- Job: hold a 9 g servo against its mounting plate, in three places on a small robot arm.
- Servo: body 23 × 12.2 mm. Its ears make it 32 mm long, are 2.5 mm thick and lie flat on the mounting plate.
- Mounting plate: M3 threads 10 mm to each side of the body's middle, on its short centre line.
- Lead: a flat ribbon 3.6 mm wide and 1.2 mm thick, which stands out of one end of the body beyond the ears. Its plug, 14 × 7.9 × 2.6 mm, is already fitted.
- The piece goes on from the lead's side, after the servo is in its plate.
- Load: 0.18 N m about the servo's shaft when it stalls.
- Learners fit it with a screwdriver. 6,000 a year.

The threads sit beside the body and not at the ears' own holes, so I use a frame that slips over the body and presses on both ears at once. It is laser cut from 3 mm acrylic.

The window is 23.3 × 12.5 mm, the body plus 0.3 mm, and the plug passes through it first. At one end a notch 4.6 mm wide and 1.6 mm deep lets the ribbon by.

Outside, 36 × 26 mm covers the ears with 2 mm to spare at each end. Two 3.2 mm holes stand 10 mm either side of the middle, which leaves 2.15 mm of wall to the window and 1.4 mm to the edge.

The frame is bridged over the 2.5 mm ears where the screws pull, so it bends as they tighten, and acrylic cracks if they are forced. They must be tightened gently.

The part in CadQuery (millimetres):

```python
"""Servo collar."""

import cadquery as cq

SHEET = 3
CLEAR_D = 3.2  # an M3 screw passes through it
CORNER_R = 2
SERVO_L, SERVO_W = 23, 12.2  # the SG90's catalogue body
SERVO_MID = -5.3  # middle of the case, from the shaft
WINDOW_L, WINDOW_W = SERVO_L + 0.3, SERVO_W + 0.3
NOTCH_L, NOTCH_W = 1.6, 4.6  # lets the lead through a collar
COLLAR_L, COLLAR_W, COLLAR_PITCH = 36, 26, 20


def servo_seat(plate, d):
    """The window for a servo whose shaft is at the origin, and the holes for its collar's screws."""
    return (
        plate.faces(">Z")
        .workplane(origin=(0, 0, 0))
        .pushPoints([(SERVO_MID, 0)])
        .rect(WINDOW_L, WINDOW_W)
        .cutThruAll()
        .pushPoints([(SERVO_MID, COLLAR_PITCH / 2), (SERVO_MID, -COLLAR_PITCH / 2)])
        .hole(d)
    )


plate = (
    cq.Workplane("XY")
    .center(SERVO_MID, 0)
    .rect(COLLAR_L, COLLAR_W)
    .extrude(SHEET)
    .edges("|Z")
    .fillet(CORNER_R)
)
plate = servo_seat(plate, CLEAR_D)
plate = (
    plate.faces(">Z")
    .workplane(origin=(0, 0, 0))
    .pushPoints([(SERVO_MID + WINDOW_L / 2, 0)])
    .rect(2 * NOTCH_L, NOTCH_W)
    .cutThruAll()
)

result = plate
```
